A safety rail keeps one leg of a measuring bridge from lifting. This piece holds one end of the rail above a granite ledge.

- Datum: the ledge surface and the rail's centre line.
- The ledge has two M6 threaded inserts, 26 mm to each side of the centre line.
- The rail is 32 mm wide and 12 mm high. Its underside lies at 35 mm, and its end is flush with the piece's outer face. It has one hole for an M5 screw, 6 mm left of centre and 11 mm from its end.
- A small end plate is held by an M5 screw on the centre line, 12 mm up.
- Load: an upward knock of 1,000 N on the rail close to this end, centred 88 mm from the rail's end.
- Visible, indoors, touched by hands.
- 400 a year.

The piece must hold the rail down and guide it sideways, with room for the ledge screws beside it. I mill it from 6061 and anodise it, since it stays in view.

It is 68 mm wide, 22 mm deep and 47 mm high, level with the rail's top. A 32.4 mm slot takes the rail with 0.2 mm each side, so one M5 screw is enough to fix it. The knock levers the rail on its end, 11 mm beyond the screw, so that screw sees up to 1,000 x 88 / 11 = 8,000 N, or 8,000 / 14.2 = 563 MPa. Class 8.8 bears 580 MPa, which is too close, so the screw must be of class 12.9, which bears 970 MPa.

The M6 screws pass through the full height, with heads sunk 7 mm. The width leaves 2.5 mm outside each counterbore. The knock also tips the whole piece on its outer edge, 11 mm beyond these screws, so each sees up to 8,000 / 2 = 4,000 N, or 4,000 / 20.1 = 199 MPa, which class 8.8 bears. Each insert must hold that pull in the granite too. I have no figure for that yet, so the stone works must confirm it before the piece is released.

The rail's thread is 12 mm deep. Its drill ends about 6 mm above the cross hole for the end plate.

CAD program (OpenSCAD, mm):

```openscad
// Track block.

$fn = 96;
eps = 0.01;

PITCH = 0.8;     // M5
CORE = 4.2;      // M5
CLEAR = 6.6;     // M6
CAP_HEAD = 10;   // M6

LEDGE_TOP = 805;
TRACK_W = 32;
TRACK_Z = [840, 852];
BLOCK_W = 68;
BLOCK_D = 22;
BLOCK_R = 6;
BLOCK_SCREW_X = 26;
TRACK_STOP_Z = 12;
TRACK_STOP_D = 5;
TRACK_SCREW_X = -6;

high = TRACK_Z[1] - LEDGE_TOP;
bed = TRACK_Z[0] - LEDGE_TOP;

// A hole down from the origin.
module drilled(d, depth) {
    translate([0, 0, -depth])
        cylinder(d = d, h = depth + eps);
}

// A blind thread, with the tap drill three pitches deeper.
module tapped(m, depth) {
    drilled(m, depth);
    drilled(CORE, depth + 3 * PITCH);
}

module counterbored(depth, sink) {
    drilled(CLEAR, depth);
    drilled(CAP_HEAD + 1, sink);
}

module rounded(x, y, radius) {
    offset(r = radius)
        square([x - 2 * radius, y - 2 * radius], center = true);
}

difference() {
    linear_extrude(height = high)
        rounded(BLOCK_W, BLOCK_D, BLOCK_R);

    // Track slot
    translate([-(TRACK_W + 0.4) / 2, -BLOCK_D / 2 - eps, bed])
        cube([TRACK_W + 0.4, BLOCK_D + 2 * eps, high - bed + eps]);

    // Block screws
    for (s = [-1, 1])
        translate([s * BLOCK_SCREW_X, 0, high])
            counterbored(high + eps, 7);

    // Track screw
    translate([TRACK_SCREW_X, 0, bed])
        tapped(5, 12);

    // Track stop, from front to rear
    translate([0, -BLOCK_D / 2, TRACK_STOP_Z])
        rotate([90, 0, 0])
            drilled(TRACK_STOP_D, BLOCK_D + eps);
}
```
